Under a wafer of 150 to 300 mm spinning at up to 5,000 rpm, a fixed shield must keep spray off the wafer's back and lead it down to the bowl's floor; 30 are needed a year. From the spin axis and the seat's height, it rests on a shoulder 90 mm across with four M4 screws evenly spaced on a 76 mm circle, round a 45.5 mm neck, and lets two 10 mm rinse nozzles stand through it 65 mm either side of the axis, in line with two of the screws. The wafer's underside is 28 mm above the seat and the chuck's skirt, 60 mm across, ends 8 mm above it; the bowl is 457 mm inside with its floor about 52 mm below, 1 m³/min of air and all liquid (2.38% TMAH, water) leave by a drain centred 125 mm from the axis, and the shield must lift out through a 375 mm opening.

The shield has to be round, smooth and proof against developer, and only 30 a year are made. I spin it from 1.5 mm 316L, which needs a former but no press tool, and electropolish it. The corners have 6 mm inside radii, because spinning wants generous ones.

A flat 270 mm across lies under the chuck and the inner part of a 300 mm wafer. Outside it the ring slopes down at about 27° to 360 mm. That is 30 mm beyond the edge of a 300 mm wafer, so spray thrown down there lands on the slope, and the ring still passes the 375 mm opening with 7.5 mm to spare all round.

As drawn, the ring does not lead all liquid down from smaller wafers. A 150 mm wafer lies wholly over the flat, which is level, so developer and rinse water that drip there stand in a film, apart from what runs off through the rinse holes or over the edge. Before it is made, the flat must fall outward at 3° from the 90 mm seat, which is 90 x tan 3° = 4.7 mm by the 270 mm corner; with the skirt unchanged, the outer slope then becomes about 22°.

A straight skirt ends 36 mm below the seat, about 16 mm over the floor. The drain lies under the ring, so air is drawn in through this gap all round, at roughly 0.0167 / (π x 0.36 x 0.0156) = 0.9 m/s.

The 46 mm bore centres on the neck. Holes of 14 mm leave 2 mm round each rinse nozzle.

The part in FreeCAD (millimetres):

```python
"""Air ring. Shields the wafer's back and leads the spray down; its underside lies on z = 0."""

import math
import FreeCAD as App
import Part
from FreeCAD import Vector

SIDES = (-1, 1)
CLEAR = {3: 3.4, 4: 4.5, 5: 5.5, 6: 6.6}  # clearance holes
SHEET = 1.5
BOWL_R = 6
AIR_RING_BORE = 46
AIR_RING_FLAT = 270
AIR_RING_D = 360
AIR_RING_FALL = 22
AIR_RING_H = 36
AIR_RING_SCREWS = 76
RINSE_AT = [(s * 65, 0) for s in SIDES]
RINSE_HOLE = 14


def polar(radius, angle):
    return radius * math.cos(math.radians(angle)), radius * math.sin(math.radians(angle))


def circle_of(diameter, count, start=45):
    return [polar(diameter / 2, start + 360 * k / count) for k in range(count)]


def holes(places, d, z0, z1):
    return [Part.makeCylinder(d / 2, z1 - z0, Vector(x, y, z0)) for x, y in places]


def turned(*profile):
    """Revolves (diameter, z) or (diameter, z, corner radius) about z."""
    points = [Vector(p[0] / 2, 0, p[1]) for p in profile]
    corners = []
    for i, p in enumerate(profile):
        corner = points[i]
        if len(p) == 2:
            corners.append([corner])
            continue
        radius = p[2]
        back = (points[i - 1] - corner).normalize()
        ahead = (points[(i + 1) % len(points)] - corner).normalize()
        half = back.getAngle(ahead) / 2
        reach = radius / math.tan(half)
        middle = corner + (back + ahead).normalize() * (radius / math.sin(half) - radius)
        corners.append([corner + back * reach, middle, corner + ahead * reach])

    edges = []
    for i, corner in enumerate(corners):
        edges.append(Part.LineSegment(corners[i - 1][-1], corner[0]).toShape())
        if len(corner) == 3:
            edges.append(Part.Arc(*corner).toShape())
    return Part.Face(Part.Wire(edges)).revolve(Vector(0, 0, 0), Vector(0, 0, 1), 360)


AIR_RING_PLACES = circle_of(AIR_RING_SCREWS, 4, 0)

inside = AIR_RING_D - 2 * SHEET
ring = turned((AIR_RING_BORE, 0), (AIR_RING_FLAT, 0, BOWL_R), (inside, -AIR_RING_FALL, BOWL_R), (inside, -AIR_RING_H), (AIR_RING_D, -AIR_RING_H),
              (AIR_RING_D, 0.9 - AIR_RING_FALL, BOWL_R + SHEET), (AIR_RING_FLAT + 0.7, SHEET, BOWL_R + SHEET), (AIR_RING_BORE, SHEET))
ring = ring.cut(holes(AIR_RING_PLACES, CLEAR[4], 0, SHEET) + holes(RINSE_AT, RINSE_HOLE, 0, SHEET))

result = ring
Part.show(result)
```
